This hub turns the moving half of a kart's driver pulley while letting it slide. Measure from the foot, which is clamped against the pulley's fixed post.

- Crankshaft: 19.05 mm with a 4.76 mm keyway; it fills the first 11.7 mm of the bore. A 5/16 in bolt runs on through the rest.
- Sliding sleeve: 40 mm outside, its inside to be cut to suit this hub. It travels 13 mm and must stop 3 mm above the foot. Its lower end is plain inside, 34.1 mm, and passes over the foot.
- Drum: 2 mm sheet, seated at 40.7 mm, turned by the hub, and clamped by a 31 mm washer.

The hub takes 8 N·m, half the engine's torque, at 3,600 rpm. 50,000 a year.

Splines, key and flats can all be straight along the axis, so one pressing in sintered steel replaces a good deal of cutting. It is blackened afterwards.

Eight splines, 6 mm wide and 33.8 mm across, slide in the sleeve. Between them the hub is 29.5 mm, leaving about 5.2 mm of wall round the bore. At the foot the gaps are filled to make a 3 mm collar. It passes through the sleeve's plain end and stops the sleeve's teeth.

The key is formed in the bore, so there is no loose one to fit. Over 11.7 mm of crankshaft, 8 N·m loads its side to about 35 MPa.

The top is a 27 mm spigot with two flats 23 mm apart, which turn the drum. It stands 1.7 mm high, less than the drum's 2 mm, so the washer clamps the drum and not the spigot.

The model, in OpenSCAD:

```openscad
// Splined hub.

$fn = 96;
eps = 0.01;

crank_d = 19.05;  // SAE 3/4 in crankshaft, 58.7 long from its shoulder
crank_bore = 19.12;
key = 4.76;
key_depth = 2.3;
sheet = 2;
flat = tan(2.5);
belt_t = 10;
belt_z = 33;
driver_flat = 21;
idler_d = 29;
stem_l = 17.5;
idle_r = idler_d / 2 + belt_t + 0.1;
base_z = belt_z + (idle_r - driver_flat) * flat;
drum_crease = 47;
drum_flat = 17;
drum_z = 76;
cone = tan(30);
drum_top = drum_z + (drum_crease - drum_flat) * cone;
hub_z = base_z + stem_l;
hub_l = drum_top - sheet - hub_z;
spline_root = 29.5;
spline_d = 33.8;
spline_w = 6;
splines = 8;
spigot_d = 27;
flats = 23;
collar = 3;

// The crankshaft's section: its keyway takes a built-in key.
module crank_section() {
    difference() {
        circle(d = crank_bore);
        translate([crank_d / 2 - key_depth, -(key - 0.06) / 2])
            square([5, key - 0.06]);
    }
}

module spline_section() {
    circle(d = spline_root);
    for (i = [0 : splines - 1])
        rotate((i + 0.5) * 360 / splines)
            translate([spline_d / 2, 0])
                square(spline_w, center = true);
}

module two_flats() {
    intersection() {
        circle(d = spigot_d);
        square([spline_d, flats], center = true);
    }
}

module hub() {
    difference() {
        union() {
            intersection() {
                translate([0, 0, 0])
                    linear_extrude(hub_l)
                        spline_section();
                rotate_extrude()
                    polygon([
                        [0, 0],
                        [spline_d / 2, 0],
                        [spline_d / 2, hub_l - 1],
                        [spline_d / 2 - 0.25, hub_l - 1],
                        [spline_d / 2 - 1.5, hub_l],
                        [0, hub_l]
                    ]);
            }
            cylinder(d = spline_d, h = collar);
            linear_extrude(hub_l + sheet - 0.3)
                two_flats();
        }
        translate([0, 0, -eps])
            linear_extrude(hub_l + sheet + eps)
                crank_section();
    }
}

hub();
```
